- Job: ties the two sides of a welded machine base together. Four of these members support a steel table from below; three lie at floor level and carry thin floor sheets.
- Neighbours: side members 40 mm high and 40 mm wide, with inner faces 770 mm apart. Top and bottom must lie level with theirs. The foremost upper member ends on the two front legs instead: upright, 40 mm square, also 770 mm apart inside, with their tops level with its own.
- Joint: permanent, at both ends.
- Load: the whole machine weighs 400 kg. Take a quarter of it, 1 kN, at mid-span.
- Sag under that load: below 1 mm.
- Environment: indoors, painted together with the base.
- Number: 140 a year.

The member has to bridge 770 mm and finish level with 40 mm neighbours, so I use the same 40 mm square tube, in S235 with a 3 mm wall. It is sawn square to 770 mm and welded all round to the flat sides of its neighbours. On the four upper rails the bead on top is ground flush, so that the table lies flat. It needs no end plates and no holes.

As a simple beam with 1 kN in the middle it sees 1,000 x 770 / 4 = 192 N m. The section modulus is about 5,100 mm³, so the stress is 38 MPa. Sag is 0.44 mm with 102,000 mm⁴, and less in practice because the welded ends resist turning.

One length serves the upper and lower positions, so the saw stop is set once for the whole batch. The rail is powder coated with the finished base.

The part in build123d (millimetres):

```python
"""Cross rail."""

from build123d import *

WIDTH = 850
TUBE = 40
TUBE_R = 2
BASE_WALL = 3
HALF = WIDTH / 2
INNER_X = HALF - TUBE
CROSS_RAIL_L = 2 * INNER_X
CUT = Mode.SUBTRACT


def tube_section(wall, plane):
    with BuildSketch(plane) as sketch:
        RectangleRounded(TUBE, TUBE, TUBE_R)
        Rectangle(TUBE - 2 * wall, TUBE - 2 * wall, mode=CUT)
    return sketch.sketch


ACROSS = {"X": Plane.YZ, "Y": Plane.XZ, "Z": Plane.XY}


def tube(axis, length, wall=BASE_WALL):
    extrude(tube_section(wall, ACROSS[axis]), amount=length / 2, both=True)


axis = "X"
length = CROSS_RAIL_L
wall = BASE_WALL

with BuildPart() as piece:
    tube(axis, length, wall)

result = piece.part
```
